A laser cutting head has a protective window above the nozzle. Operators check it daily and must take it out without tools; it must not go back upside down. Your part holds it. 80 a year.

Datum: the beam's axis (x = 0, y = 0) and the floor of the slot (z = 0). The slot is 38 wide and 12 high with fully rounded sides. It runs from the head's front face at y = -32 back to y = 20. Round the beam a 36 mm bore opens its roof, which is whole only in front of the bore and behind it. That face has M3 threads at x = ±24, z = 6, for knurled screws 12 long, and a 3 mm pin at x = 21, z = 11.5, standing out 3. In front of it there is room from z = -5 to 17.

The window is 25 across and 4 thick. An O-ring 21 x 1.5 seals under it, and a ring M27 x 1, 3 high, holds it from above. The beam needs 18 clear.

A second O-ring of that size lies in the slot's floor and stands 0.35 proud; your part slides over it. Below the window is gas at up to 21 bar.

The gas lifts the window and its holder. On the 24 mm across the seal, 21 bar gives about 950 N. The retaining ring's thread passes it to the holder, and the holder to the slot's roof, so the knurled screws carry none of it.

The body is milled from 6061-T6 and black anodised. It is 37.9 x 11.9 mm, 0.1 mm under the slot, because any lift takes squeeze from the lower seal. It ends 1 mm short of the slot's back, so the lid seats first.

From below come an 18 mm bore, a seat at z = 4 with the O-ring's groove, the window's pocket, and the M27 thread up to the top.

The leading lower edge has a ramp 4 mm long and 1 mm high, which rides up over the proud O-ring. A countersink on the bore keeps its edge from cutting the ring.

The lid is 58 x 18 x 4 mm, with two screw holes and one for the pin. The pin sits off centre, so the lid closes only one way up. As drawn that is not enough: upside down, the body still slides in until the pin holds the lid 3 mm off the face, and the 12 mm screws still catch 5 mm of thread. The lower seal then lies open under the 27 mm bore, with gas at up to 21 bar. Before the part is made, its screw holes and the head's threads must move from z = 6 to z = 4; upside down they then miss each other by 4 mm, and no screw can start. The model below still has the screw holes at z = 6.

The part in CadQuery (millimetres):

```python
"""Window drawer."""

import cadquery as cq

CLEAR = {3: 3.4, 4: 4.5, 5: 5.5, 6: 6.6, 8: 9, 10: 11}
BLOCK_Y = (-32, 48)
WINDOW_SLOT = (38, 12)
WINDOW_SCREWS = (-24, 24)
OPTIC_D = 25
RING_THREAD = 27
APERTURE = 18
SEAL_D = 21
SEAL_GROOVE = (2.05, 1.15)
WINDOW_PIN = (21, 11.5)
WINDOW_RAMP = (4, 1)
WINDOW_SINK = (1, 0.58)
WINDOW_SEAT = 4
SLOT_END = 20


def seal_groove(z, way):
    """The corners of an O-ring's groove in a face at z, from the outside in."""
    wide, deep = SEAL_GROOVE
    return [(SEAL_D / 2 + wide, z), (SEAL_D / 2 + wide, z + way * deep), (SEAL_D / 2, z + way * deep), (SEAL_D / 2, z)]


wide, high = WINDOW_SLOT

tongue = (
    cq.Workplane("XZ", origin=(0, SLOT_END - 1, high / 2))
    .slot2D(wide - 0.1, high - 0.1)
    .extrude(SLOT_END - 1 - BLOCK_Y[0])
)
ramp = (
    cq.Workplane("YZ")
    .polyline([(SLOT_END - 1 - WINDOW_RAMP[0], 0), (SLOT_END - 1, 0), (SLOT_END - 1, WINDOW_RAMP[1])])
    .close()
    .extrude(wide / 2, both=True)
)
plate = (
    cq.Workplane("XY", origin=(0, BLOCK_Y[0] - 4, -3))
    .box(wide + 20, 4, high + 6, centered=(True, False, False))
)
bore = (
    cq.Workplane("XZ")
    .polyline([
        (0, 0),
        (APERTURE / 2 + WINDOW_SINK[0], 0),
        (APERTURE / 2, WINDOW_SINK[1]),
        (APERTURE / 2, WINDOW_SEAT),
        *seal_groove(WINDOW_SEAT, -1)[:0:-1],
        (OPTIC_D / 2 + 0.05, WINDOW_SEAT + 2),
        (RING_THREAD / 2, WINDOW_SEAT + 2),
        (RING_THREAD / 2, high),
        (0, high),
    ])
    .close()
    .revolve(360, (0, 0, 0), (0, 1, 0))
)
holes = (
    cq.Workplane("XZ", origin=(0, BLOCK_Y[0], 0))
    .pushPoints([(x, high / 2) for x in WINDOW_SCREWS] + [WINDOW_PIN])
    .circle(CLEAR[3] / 2)
    .extrude(4)
)

result = tongue.cut(ramp).union(plate).cut(bore).cut(holes)
```
